An operator's console has side walls of 2 mm steel sheet, 440 mm deep at desk height, and the desk's surface lies 695 above the floor it stands on. People lean on the desk's sides and knock them with tools, so each wall needs a firm edge there, on its outside and level with the desk. The console is screwed down by M6 screws whose axes stand 20 mm outside the wall's face, 40 and 400 from its back; a key must reach them from straight above and needs 10 mm round the axis. The console is powder coated as a whole. Yearly need: 80.

What is missing is stiffness at the rim of a thin wall. I weld a strip of S235 flat bar, 25 x 5 mm, along the outside with its top flush with the desk.

At 5 mm it is about 15 times as stiff against a sideways knock as a strip of the 2 mm wall of the same height: (5/2)³ is 15.6, and its rounded edges take 3% of that. It also leaves 15 mm to the axes of the floor screws, where the key needs 10; a 12 mm bar would be in its way.

The strip runs the full 440 mm depth, so it ends at the wall's own edges and not part-way along, where the sheet would kink. It is one saw cut from stock bar with no holes. Left at that, its outer edges and sawn corners would stand sharp, 5 mm proud of the wall, just where people lean, so I round them to 2 mm before the strip is welded on; the edges that lie on the wall stay square. At the desk's front the wall's own square corner would then stand 0.8 mm out past the strip's, so I ask the wall's designer to round that to 2 mm too. Folding a rim onto the wall instead would turn a plain flat blank into a bent one.

CAD program (build123d, mm):

```python
"""Desk edge, lying flat about its middle: depth of the desk along x, height along y, and the face that meets the wall on z = 0."""

from build123d import *

CONSOLE_D = 440
DESK_EDGE = (5, 25)
DESK_EDGE_R = 2  # people lean on its outer edges and corners
DOWN = (Align.CENTER, Align.CENTER, Align.MAX)


def rect(w, h, at=(0, 0)):
    return [(at[0] + x * w / 2, at[1] + y * h / 2) for x, y in ((-1, -1), (1, -1), (1, 1), (-1, 1))]


def drill(d, points, depth, on=Location()):
    """Holes that go down from the plane "on" into the piece being built; a hole of a thread's size is tapped."""
    with Locations(*[on * Pos(x, y) for x, y in points]):
        Cylinder(d / 2, depth, align=DOWN, mode=Mode.SUBTRACT)


outline = rect(CONSOLE_D, DESK_EDGE[1])
t = DESK_EDGE[0]
holes = ()
windows = ()
radius = 0

with BuildPart() as part:
    with BuildSketch() as flat:
        add(Face(Wire.make_polygon(outline)))
        if radius:
            fillet(flat.vertices(), radius)
        for w, h, r, middle in windows:
            with Locations(middle):
                RectangleRounded(w, h, r, mode=Mode.SUBTRACT)
    extrude(amount=t, dir=(0, 0, 1))
    for d, points in holes:
        drill(d, points, t, Pos(0, 0, t))
    fillet([e for e in part.edges() if e.center().Z > 0.1], DESK_EDGE_R)  # all but the edges that lie on the wall

result = part.part
```
